An encoder's glass disc has lines only 36 µm apart and must run true on a motor shaft at 5000 rpm. This part joins the two. Heights are from the rear face of the bearing's inner ring.

- Shaft tail: 6.99 h6, ending at 4.0, with an M3 thread in its end for a 10 mm cap screw. A slot 2.1 mm wide, its floor 2.5 mm from the axis, is there for clocking at height 2.1.
- Inner ring: 15.1 mm outside. The part must clamp it against the shaft's shoulder and pass on 98 N of axial pull.
- Disc: 33 mm outside, 12 mm bore, 1 mm thick, underside at 5.3. Glass expands less than metals do.
- Room: a fixed 16 mm hole up to 2.8. A board with its top at 3.8 begins 10.6 mm from the axis.
- Quantity: 60,000 a year.

Run-out reads directly as position error, so the hub is turned from 6061-T6 bar. Bore and bearing face are cut together, and the disc's seat is then turned on a collet.

The bore is 7 H6, 0.01 to 0.03 mm loose on the tail. It ends at 4.8 mm, 0.8 mm beyond the shaft, so the screw clamps the hub on the bearing ring and not on the shaft's end. A 2 mm radial hole holds a pressed dowel that enters the shaft's slot.

The 13 mm body clears the fixed hole by 1.5 mm all round. A 20 mm flange supports the disc and stays 0.6 mm inside the board's edge. The glass rests on a land 13.6 mm across. Outside the land, and round the 11.6 mm spigot, 0.2 mm is left for elastic glue, which takes up the difference in expansion. The spigot therefore doesn't centre the disc: 0.2 mm off centre would read as an error of more than five lines. Before the glue sets, the disc is centred optically on the hub's bore, with its index over the dowel.

The part in FreeCAD (millimetres):

```python
"""Disc hub. Its axis is Z, and stations (names in _AT) count from the motor's mounting face: the rear face of the bearing's inner ring, the brief's zero, is at 59."""

import FreeCAD as App
import Part
from FreeCAD import Vector

M3_CLEAR = 3.4
DOWEL_D = 2
REAR_BEARING = (10, 26, 8, 15.1)
REAR_BEARING_AT = 51
RETAINER_AT = REAR_BEARING_AT + REAR_BEARING[2]
HUB_SEAT_D = 7
TAIL_AT = 63
HUB_D = 13
HUB_FLANGE_D = 20
HUB_FLANGE_T = 1.2
HUB_TOP_AT = 65.8
HUB_DOWEL_AT = 61.1
DISC_LAND_D = 13.6
DISC_GLUE = 0.2
DISC_BORE = 12
DISC_AT = 64.3


def hub_profile():
    """Radius and station of the hub's outside, from the bearing to the screw. The disc lies on a narrow land, with a bed of elastic glue round it and in its bore."""
    spigot, land, bed = DISC_BORE / 2 - DISC_GLUE, DISC_LAND_D / 2, DISC_AT - DISC_GLUE
    return [(HUB_D / 2, RETAINER_AT), (HUB_D / 2, DISC_AT - HUB_FLANGE_T), (HUB_FLANGE_D / 2, DISC_AT - HUB_FLANGE_T), (HUB_FLANGE_D / 2, bed),
            (land + 2 * DISC_GLUE, bed), (land, DISC_AT), (spigot, DISC_AT), (spigot, HUB_TOP_AT - 0.3), (spigot - 0.3, HUB_TOP_AT)]


HUB_BORE_AT = TAIL_AT + 0.8

profile = hub_profile() + [(M3_CLEAR / 2, HUB_TOP_AT), (M3_CLEAR / 2, HUB_BORE_AT), (HUB_SEAT_D / 2, HUB_BORE_AT),
                           (HUB_SEAT_D / 2, RETAINER_AT + 0.3), (HUB_SEAT_D / 2 + 0.3, RETAINER_AT)]
points = [Vector(r, 0, z) for r, z in profile]
hub = Part.Face(Part.makePolygon(points + points[:1])).revolve(Vector(0, 0, 0), Vector(0, 0, 1), 360)
hub = hub.cut(Part.makeCylinder(DOWEL_D / 2, HUB_D, Vector(0, 0, HUB_DOWEL_AT), Vector(0, 1, 0)))

result = hub
Part.show(result)
```
